- Behind and above a large display, the white ABS outer skin of a robot's wall is only a narrow strip. This part ties the strip to the steel frame behind it.
- Gap to fill: 20 mm, from a 25 mm square tube to the skin's inner face.
- Flat width on the skin: behind the display, its window is 8.5 mm to one side of the screw. On the other side the skin starts to slope toward the frame about 2.5 mm from the screw and has dropped 0.7 mm at 7 mm. Above the display, the window is 12.5 mm from the screw, and the skin starts to slope at about 1.5 mm and has dropped 1.2 mm at 7 mm. One part serves both strips.
- Screw: 4.2 mm tapping screw, from the cabin through the tube, reaching 17 mm past it.
- Load: a hand or a bag pushes or pulls on the strip with 100 N.
- No mark may show outside.
- 1,200 a year.

Nothing may show outside, so the part is bonded to the skin and pulled onto the tube by the screw. ABS is the natural choice: it bonds well to an ABS skin, moves with it in heat, and takes a tapping screw directly.

Height is given by the 20 mm gap. The width is 14 mm, which leaves 1.5 mm to the display's window where that is nearest. On the other side the top is bevelled, 5.5 mm wide and 1.8 mm deep, to follow the sloping skin; a gap-filling adhesive makes up the rest. A length of 50 mm gives about 700 mm² of bond, so 100 N means some 0.14 MPa.

With one constant section, the bevel is made once along a strip and the pieces are sawn off it. That is cheap at 1,200 a year and needs no mould. A 3.3 mm pilot hole goes through the middle.

The part in CadQuery (millimetres):

```python
"""Shell cleat. Bonded in a jig inside the narrow strips of the outer skin, the shell; z = 0 lies on the tube, and x points to the wall's edge."""

import cadquery as cq

PILOT = 3.3
SEAM_X = 250  # the shell's inner rim, from the robot's middle
SHELL_DEPTH = 30
SKIN = 3
FACE_X = SEAM_X + SHELL_DEPTH
BEAM_X = 224
PLATE_T = 8
TUBE = (25, 2)
FRAME_IN = BEAM_X + PLATE_T
FRAME_OUT = FRAME_IN + TUBE[0]
CLEAT, CLEAT_BEVEL = (14, 50, FACE_X - SKIN - FRAME_OUT), (5.5, 1.8)  # the bevel follows the shell's
CLEAT_SECTION = [(-CLEAT[0] / 2, 0), (CLEAT[0] / 2, 0), (CLEAT[0] / 2, CLEAT[2] - CLEAT_BEVEL[1]), (CLEAT[0] / 2 - CLEAT_BEVEL[0], CLEAT[2]), (-CLEAT[0] / 2, CLEAT[2])]

cleat = (
    cq.Workplane("XZ")
    .polyline(CLEAT_SECTION)
    .close()
    .extrude(CLEAT[1] / 2, both=True)
    .faces("<Z")
    .workplane(origin=(0, 0, 0))
    .hole(PILOT)
)

result = cleat
```
